This part closes the rear of an exoskeleton's hip motor and protects the driver board there from dust and knocks.

Measure z rearward from the step on the motor's housing, which is 75 mm across. Behind the step is a neck, 71 mm in diameter and 6.5 mm long. It has two M3 threads on opposite sides, at ±x and z 3.25.

The board is 68 mm across, with its outer face at z 13.1. Two sockets on it open toward +x, with their mouths 28.5 mm from the axis at y ±8.6. Each is 15.7 mm wide and 7.4 mm high, and the plugs' latches stand up to z 21.8. A fitter must be able to press those latches with the part in place, and the leads leave on the same side.

It carries no load beyond a bump. 40 a year.

A cup with a cut-out is all this needs. At 40 a year a mould wouldn't pay, so it is sintered in PA12 and painted.

The cup continues the housing's 75 mm outside diameter. Its bore is 71.2 mm, which slides over the neck with 0.2 mm to spare and clears the 68 mm board. That leaves a wall of 1.9 mm, and the end is 2 mm thick. The inside floor lies at z 23.5, 3 mm beyond the sockets.

On the plugs' side a window 40 mm wide starts 21 mm from the axis and runs from the board's face out through the end. It bares both latches and lets the leads out, so a plug can be pulled without removing the cap. The price is that dust can get in there.

Two M3 screws through 3.4 mm side holes hold it to the neck. The outer end edge is rounded at 4 mm, so that it doesn't catch on clothing.

The model, in build123d:

```python
"""Hip cap. Here z points forward, against the brief's, and the step on the housing is at z = -23.5."""

import math
from collections import namedtuple
from build123d import *

OUT = (1, 0, 0)
IN = (-1, 0, 0)
BACK = (0, 1, 0)
FRONT = (0, -1, 0)
LEAD = 0.5
BREAK = 0.3
CLEAR = {3: 3.4, 4: 4.5, 5: 5.5, 6: 6.6}
Drive = namedtuple("Drive", "name motor flange_d bolt_circle bolt bolt_l case_t flange_t taper pilot_d output_d output_circle output_bolt centre_d "
                            "plate_d can_d stator_d stator_bore hub_d brake_d brake_circle dowel_d spacer cap_room cap_screws")
LARGE = Drive("Large", "Large", 107, 96, 5, 50, 37, 5.5, 0, 86, 66, 38, 5, 20, 72, 75, 69, 42, 32, 48, 41, 6, 14, 26, (OUT, IN))
HIP_MOTOR = LARGE._replace(name="Hip", flange_d=96, bolt_circle=86, bolt=4, bolt_l=12, case_t=11, flange_t=6, brake_d=0, spacer=5, cap_room=17)  # it carries a pulley
SMALL = Drive("Elbow", "Elbow", 90, 82, 4, 30, 20, 4, 7, 62, 52, 32, 4, 16, 58, 60, 54, 32, 24, 40, 31, 5, 14, 14.4, (FRONT, BACK))
WALL_AT = 23.5
HOUSING_L = 30
CAP_WALL = 2
PLUG_WINDOW = (40, 10)
LATCH_FROM = 21
LEAD_NOTCH = 11
CAP_SCREW_Z = -(WALL_AT + HOUSING_L) / 2


def outline(corners):
    """A face through corners (u, v) or (u, v, radius)."""
    points, ends = [Vector(*c[:2]) for c in corners], []
    for k, corner in enumerate(corners):
        p = points[k]
        if len(corner) < 3 or not corner[2]:
            ends.append((p, None, p))
            continue
        a, b = (points[k - 1] - p).normalized(), (points[(k + 1) % len(points)] - p).normalized()
        half = math.acos(a.dot(b)) / 2
        reach = corner[2] / math.tan(half)
        ends.append((p + a * reach, p + (a + b).normalized() * corner[2] * (1 / math.sin(half) - 1), p + b * reach))
    edges = []
    for (start, middle, end), following in zip(ends, ends[1:] + ends[:1]):
        if middle is not None:
            edges.append(Edge.make_three_point_arc(start, middle, end))
        if (following[0] - end).length > 1e-6:
            edges.append(Edge.make_line(end, following[0]))
    face = Face(Wire(edges))
    return face if face.normal_at().Z > 0 else -face


def window(u0, u1, v0, v1, radius=0):
    return outline([(u0, v0, radius), (u1, v0, radius), (u1, v1, radius), (u0, v1, radius)])


def contour(profile):
    """The (radius, z) points of a turned profile, whose corners are (diameter, z) or (diameter, z, chamfer)."""
    points, out = [Vector(c[0] / 2, c[1]) for c in profile], []
    for k, (corner, p) in enumerate(zip(profile, points)):
        near = (points[k - 1], points[(k + 1) % len(points)])
        out += [p + (q - p).normalized() * corner[2] for q in near] if len(corner) > 2 and corner[2] else [p]
    return [(p.X, p.Y) for p in out]


def turned(profile):
    """The half section to revolve about z."""
    return Plane.XZ * outline(contour(profile))


def facing(point, out):
    """A place whose z points along out."""
    return Location(Plane(point, z_dir=out))


def sink(points, out, profile):
    """Cuts a hole of this profile at each point of the face that looks along out."""
    tool = Solid.revolve(turned(profile), 360, Axis.Z)
    add([facing(p, out) * tool for p in points], mode=Mode.SUBTRACT)


def drilled(points, out, d, depth):
    sink(points, out, [(0, 0), (d, 0), (d, -depth), (0, -depth)])


def cap_screw_at(way, radius):
    return way[0] * radius, way[1] * radius, CAP_SCREW_Z


d = HIP_MOTOR

bore, floor = d.can_d - 2 * CAP_WALL + 0.2, -HOUSING_L - d.cap_room
outside, inside = [(d.can_d, floor - CAP_WALL)], [(bore, floor, 1.5)]
if d is SMALL:
    neck, shelf = d.brake_d + 1, -HOUSING_L - 0.3
    outside = [(d.can_d, shelf - 1), (neck + 3, shelf - 5), (neck + 3, floor - CAP_WALL)]
    inside = [(neck, floor, BREAK), (neck, shelf), (bore, shelf)]
with BuildPart() as part:
    revolve(turned([(bore, -WALL_AT, LEAD), (d.can_d, -WALL_AT), *outside, (0, floor - CAP_WALL), (0, floor), *inside]), Axis.Z)
    fillet(part.edges().sort_by(Axis.Z)[0], 4)
    start, width, top = (LATCH_FROM, PLUG_WINDOW[0], floor + PLUG_WINDOW[1] + 0.5) if d is not SMALL else (d.brake_d / 2 - 1, LEAD_NOTCH, -WALL_AT)
    with BuildSketch(Plane.XY.offset(top)):  # bares the plugs' latches, or lets the cap slide over the elbow's leads
        add(window(start, d.can_d, -width / 2, width / 2, 2))
    extrude(amount=floor - CAP_WALL - top, mode=Mode.SUBTRACT)
    for way in d.cap_screws:
        drilled([cap_screw_at(way, d.can_d / 2)], way, CLEAR[3], 2 * CAP_WALL)

result = part.part
```
